Several times a shift an operator swaps the throw-away plastic mixer on an adhesive dispenser, by hand and in gloves, and this nut is what holds it. Taking the end face of the outlet's nose as datum, the nose is anodised aluminium with an M22 x 1.5 thread that runs 8.8 mm up from that face, below a flange 12 mm up. The mixer's bell, 19.5 mm in diameter and 9 mm long, butts against the face, and its 11 mm tube goes on downward. Inside the bell, 17 mm across, the pressure reaches 10 bar; uncured adhesive and solvent get on everything, and 60 nuts are needed a year.

Pressure pushes the mixer off with π/4 x 17² mm² x 1 N/mm² = 227 N, a small load, so grip and cleaning decide the shape. I turn the nut from 303 stainless, which stands solvent, cuts freely and does not seize on an anodised thread.

It is 28 mm across, which leaves 3 mm of wall outside the thread, and 26 mm long, with a knurl for gloved fingers. An 8 mm floor with an 11.5 mm hole slides up the mixer's tube and presses on the bell's shoulder. The 20.5 mm bore above it clears the bell.

The thread is 12 mm deep. With the bell tight against the nose, the nut covers 9 mm of it and still stands 3 mm below the flange, so it always clamps the bell before it runs out of room. The lower end tapers to 17 mm. All of it is turned in two clampings.

CAD program (CadQuery, mm):

```python
"""Mixer nut. Knurled, though the knurl is not drawn; it draws the mixer's bell onto the outlet.

Origin on the axis at the nut's lower end, 17 mm below the end face of the outlet's nose when the bell is tight; z points up.
"""

import cadquery as cq

NOSE_THREAD = 22
NOSE_PITCH = 1.5
NOSE_L = 12
MIXER_NUT_D, MIXER_NUT_H, MIXER_NUT_TIP, MIXER_NUT_CONE, MIXER_NUT_FLOOR = 28, 26, 17, 7, 8
MIXER_D = 11

rim, top = MIXER_NUT_D / 2, MIXER_NUT_H
nut = (
    cq.Workplane("XZ")
    .polyline([(0, 0), (MIXER_NUT_TIP / 2, 0), (rim, MIXER_NUT_CONE), (rim, top - 1), (rim - 1, top), (0, top)])
    .close()
    .revolve(360, (0, 0, 0), (0, 1, 0))
    .faces(">Z").workplane(origin=(0, 0, top))
    .cboreHole(MIXER_D + 0.5, NOSE_THREAD - NOSE_PITCH, top - MIXER_NUT_FLOOR)
    .faces(">Z").workplane(origin=(0, 0, top))
    .hole(NOSE_THREAD, NOSE_L)
)

result = nut
```
